- One of two identical cutting blades in hair scissors; the second is turned over about the x axis.
- Datum: pivot centre on the sliding plane; x toward the handle, z away from the other blade, mm.
- Pivot barrel 4.45, to run with 0.02 to 0.06 play.
- Aluminium handle: pocket 7.8 wide from x = -1.4, with a round end centred at x = 11 and its floor at z = 2.2. A 2.95 key stands there, to be upset from the sliding side and stay below it. Ahead of the pocket the handle lies on the blade's outer face as far as x = -5.7.
- At least 35 of edge, meeting the other blade at one crossing point; tips overlap 0.3 to 1 when shut.
- Clamped at the pivot with 21 N; worst torque 1,850 N mm.
- Wet hair, disinfectant, daily oil; six months between sharpenings.
- 40,000 a year, at a low trade price.

It needs a hard edge that stands wet hair, at a low price, so I use stainless 420, blanked from strip, drilled soft, hardened flat and then ground. The tip is 52 mm from the pivot, which leaves about 40 mm of edge. The bevel is 48°.

To make the edges meet at one point, the inner face is hollow-ground and leaves only a narrow ride line. It is also bowed 0.35 mm toward the other blade, so the pivot clamp springs the edges together. The edge passes the centre line by 0.35 mm at the tip, giving 0.7 mm of overlap. The outer face is crowned, which thins the blade toward the edge.

The tang is 7.6 mm wide, with a 3 mm hole countersunk to 4.5 mm so that the key can be upset below the sliding face. The tang's weakest place is beside the 4.5 mm pivot hole. With about 2 mm of thickness the section modulus there is 15 mm³, so 1,850 N mm gives about 120 MPa, little for hardened steel.

The part in FreeCAD (millimetres):

```python
"""Blade."""

import FreeCAD as App
import Part
from FreeCAD import Vector
from math import cos, hypot, radians, sin, tan

BLADE_T = 2.2
BLADE_L = 52  # pivot to tip
BLADE_W = 9.4  # over the heel
SHOULDER_X, HEEL_X, ROOT_L = -1.6, -6, 4  # ROOT_L: from the edge's end to the foot of the heel
SPINE = [(SHOULDER_X, -BLADE_W / 2), (-30, -2.8), (-BLADE_L, -0.9)]
EDGE = [(-BLADE_L, 0.35), (-30, 2.2), (-12, 3.3)]
CORNER_R = 0.4
EDGE_ANGLE, EDGE_STOCK, EDGE_RUN_OUT_R = 48, 0.2, 5
CROWN_R, CROWN_SLOPE, CROWN_SPAN = 56, 18, 8.5  # the outer face is an arc that rises from above the edge, and flattens by CROWN_SPAN
CROWN_AT, CROWN_SLEW, RUN_OUT_R = Vector(-15.3, 3.8, 0.35), 4.5, 1  # its lowest line, which swings out at the heel
SET, SET_POWER = 0.35, 4  # how far the tip bows toward the other blade from the plane of the tang, and the bow's curve
HOLLOW_R, HOLLOW_Y = 16, -0.2  # the inner face is hollow from the tip to the ride behind the pivot
HOLLOW = [(-53, 0.2), (-46, 0.8), (-38, 1.4), (-30, 1.9), (-20, 2.5), (-12, 2.8), (0, 2.9), (4, 2.6), (7, 0.2)]  # (x, half width): leaves a ride line at the edge, from 0.2 wide toward the tip to 0.6 at the heel
PIVOT_D = 4.5
TANG_W, KEY_X, KEY_HOLE_D, KEY_SINK_D = 7.6, 11, 3, 4.5  # the key's hole is countersunk from the inner face
FAR = 100  # reach of cuts that run right through
TANG_END = KEY_X + TANG_W / 2
UP = Vector(0, 0, 1)


def arc_through(points):
    """An arc edge through three points."""
    return Part.Arc(*points).toShape()


def tangent_arc(start, tangent, end):
    """An arc edge that leaves start along the unit tangent and ends at end."""
    chord = end - start
    length = chord.Length
    middle = start + (tangent * length + chord) * (length / (2 * (length + tangent.dot(chord))))
    return arc_through([start, middle, end])


def spline_through(points):
    """A smooth curve edge through the points."""
    curve = Part.BSplineCurve()
    curve.interpolate(points)
    return curve.toShape()


def blade_outline():
    """The blank, with grinding stock along the edge."""
    spine = [Vector(x, y, 0) for x, y in SPINE]
    edge = [Vector(x, y + EDGE_STOCK, 0) for x, y in EDGE]
    arc = arc_through(edge)
    root_dir = arc.tangentAt(arc.LastParameter)
    root = edge[2] + root_dir * ROOT_L
    heel = Vector(HEEL_X, BLADE_W / 2, 0)
    key_top = Vector(KEY_X, TANG_W / 2, 0)
    key_bottom = Vector(KEY_X, -TANG_W / 2, 0)
    return Part.Wire([
        arc_through(spine),
        Part.makePolygon([spine[2], edge[0]]),
        arc,
        Part.makePolygon([edge[2], root]),
        tangent_arc(root, root_dir, heel),
        Part.makePolygon([
            heel,
            Vector(SHOULDER_X, BLADE_W / 2, 0),
            Vector(SHOULDER_X, TANG_W / 2, 0),
            key_top,
        ]),
        arc_through([key_top, Vector(TANG_END, 0, 0), key_bottom]),
        Part.makePolygon([key_bottom, Vector(SHOULDER_X, -TANG_W / 2, 0), spine[0]]),
    ])


def inner_face(x):
    """Height of the inner face: flat on the tang, then bowed more and more, so that the edges meet only where they cross."""
    return SET * ((TANG_END - x) / (TANG_END + BLADE_L) - (min(x, 0) / -BLADE_L) ** SET_POWER)


def crown_point(slope):
    """The point of the crown's arc where it has flattened to the given slope."""
    start, here = radians(CROWN_SLOPE), radians(slope)
    return CROWN_R * (sin(start) - sin(here)), CROWN_R * (cos(here) - cos(start))


blade = Part.Face(blade_outline()).extrude(UP * BLADE_T)
corners = []
for e in blade.Edges:
    x = e.CenterOfMass.x
    upright = e.BoundBox.ZLength > BLADE_T / 2
    if upright and (x < -BLADE_L + 1 or HEEL_X - 0.1 < x < 0):
        corners.append(e)
blade = blade.makeFillet(CORNER_R, corners)

# set
bow = [Vector(x, -BLADE_W, inner_face(x)) for x in range(0, -BLADE_L - 5, -4)]
below = Part.Wire([
    spline_through(bow),
    Part.makePolygon([
        bow[-1],
        Vector(-FAR, -BLADE_W, -1),
        Vector(FAR, -BLADE_W, -1),
        Vector(FAR, -BLADE_W, inner_face(FAR)),
        bow[0],
    ]),
])
blade = blade.cut(Part.Face(below).extrude(Vector(0, 2 * BLADE_W, 0)))

# crowned outer face
along = Vector(cos(radians(CROWN_SLEW)), sin(radians(CROWN_SLEW)), 0)
across = along.cross(UP)
crown_start = CROWN_AT - along * BLADE_L
crown = Part.Wire([
    Part.makePolygon([crown_start, CROWN_AT]),
    tangent_arc(CROWN_AT, along, CROWN_AT + (along - across) * RUN_OUT_R),
])
crown_mid = crown_point(CROWN_SLOPE - CROWN_SPAN / 2)
crown_end = crown_point(CROWN_SLOPE - CROWN_SPAN)
low = crown_start
middle = crown_start + across * crown_mid[0] + UP * crown_mid[1]
high = crown_start + across * crown_end[0] + UP * crown_end[1]
above = Part.Wire([
    arc_through([low, middle, high]),
    Part.makePolygon([
        high,
        crown_start + across * crown_end[0] + UP * BLADE_T,
        crown_start + UP * BLADE_T,
        low,
    ]),
])
blade = blade.cut(crown.makePipeShell([above], True, False, 1))

# bevel, from beyond the tip to where it runs out at the heel
edge_points = [Vector(x, y, 0) for x, y in EDGE]
edge = arc_through(edge_points)
tip_dir, heel_dir = edge.tangentAt(edge.FirstParameter), edge.tangentAt(edge.LastParameter)
edge_start = edge_points[0] - tip_dir * 2
edge_end = edge_points[2] + (heel_dir + UP.cross(heel_dir)) * EDGE_RUN_OUT_R
edge_line = Part.Wire([
    Part.makePolygon([edge_start, edge_points[0]]),
    edge,
    tangent_arc(edge_points[2], heel_dir, edge_end),
])
run = BLADE_T / tan(radians(EDGE_ANGLE))
inward = tip_dir.cross(UP)
bevel = [
    edge_start + inward * x + UP * z
    for x, z in [(-run, -BLADE_T), (1.1 * run, 1.1 * BLADE_T), (-run, 1.1 * BLADE_T)]
]
bevel = Part.makePolygon(bevel + [bevel[0]])
blade = blade.cut(edge_line.makePipeShell([bevel], True, False, 1))

# hollow: its radius along its axis follows the set
rim = [
    Vector(x, HOLLOW_Y + hypot(HOLLOW_R + inner_face(x), half), -HOLLOW_R)
    for x, half in HOLLOW
]
hollow = Part.Wire([
    spline_through(rim),
    Part.makePolygon([
        rim[-1],
        Vector(HOLLOW[-1][0], HOLLOW_Y, -HOLLOW_R),
        Vector(HOLLOW[0][0], HOLLOW_Y, -HOLLOW_R),
        rim[0],
    ]),
])
hollow = Part.Face(hollow).revolve(Vector(0, HOLLOW_Y, -HOLLOW_R), Vector(1, 0, 0), 360)
blade = blade.cut(hollow)

blade = blade.cut(Part.makeCylinder(PIVOT_D / 2, FAR, Vector(0, 0, -FAR / 2)))
blade = blade.cut(Part.makeCylinder(KEY_HOLE_D / 2, FAR, Vector(KEY_X, 0, -FAR / 2)))
blade = blade.cut(Part.makeCone(KEY_SINK_D / 2, 0, KEY_SINK_D / 2, Vector(KEY_X, 0, 0)))

result = blade
Part.show(result)
```
